A cable chain follows a carriage along a gantry bridge, and its lower run needs something to lie on. Distances are from the fixed end of the chain, toward its loop.

- The chain is 110 mm wide and 70 mm high and weighs about 3 kg/m with its cables.
- Its end bracket takes two M6 screws from above, 25 mm from the end and 44 mm apart across the chain.
- The centre of the loop travels between 378 and 877 mm. The chain lies flat from the fixed end to that point.
- Two upright brackets, 6.35 mm thick and 123 mm wide at the top, support it from below at 47 and 647 mm, and the part is welded to them.
- The bridge accelerates sideways to the chain at 3 m/s², and the run must not wander off.
- Indoors, 24 a year.

The chain must be carried over its whole flat run and held sideways, which a shallow channel does in one piece. It is 3.04 mm S235 sheet, laser-cut and bent, 940 mm long.

The length follows from the chain. It starts 40 mm behind the fixed end and reaches 900 mm, 23 mm past the farthest point where the loop touches down.

Inside, the channel is 123 mm wide, which leaves 6.5 mm on each side of the chain. The walls rise 35 mm, half the chain's height: enough to keep it in line, while the loop still rolls in and out freely. They also stiffen the 250 mm that overhangs the second bracket.

Sheet this thin holds no M6 thread, so the two fixing holes are 9 mm, for rivet nuts.

The part in FreeCAD (millimetres):

```python
"""Y tray. The chain's fixed end is at x = 150 and its loop lies toward -x; the chain rests on z = 0."""

import FreeCAD as App
import Part
from FreeCAD import Vector

THIN = 3.04
BEND_R = 4  # inside radius
NUT_HOLE = 9


def both(v, about=0):
    return about - v, about + v


CHAIN_FIX = 25
CHAIN_HOLES = both(22)
Y_CHAIN_ENDS = (150, -345)
Y_TRAY_X = (-750, 190)
TRAY_W, TRAY_H = 126, 35  # width between the middles of the side walls


def rounded_block(xs, width, bottom, top, radius):
    """Block along x, centred on y = 0, with its two long bottom edges rounded."""
    block = Part.makeBox(xs[1] - xs[0], width, top - bottom, Vector(xs[0], -width / 2, bottom))
    edges = [
        e for e in block.Edges
        if abs(e.CenterOfMass.z - bottom) < 0.01 and abs(abs(e.CenterOfMass.y) - width / 2) < 0.01
    ]
    return block.makeFillet(radius, edges)


xs = Y_TRAY_X
fix = Y_CHAIN_ENDS[0]

outside = rounded_block(xs, TRAY_W + THIN, -THIN, TRAY_H, BEND_R + THIN)
inside = rounded_block((xs[0] - 1, xs[1] + 1), TRAY_W - THIN, 0, TRAY_H + 1, BEND_R)
sheet = outside.cut(inside)

for y in CHAIN_HOLES:
    sheet = sheet.cut(Part.makeCylinder(NUT_HOLE / 2, THIN + 2, Vector(fix - CHAIN_FIX, y, -THIN - 1)))

result = sheet.removeSplitter()
Part.show(result)
```
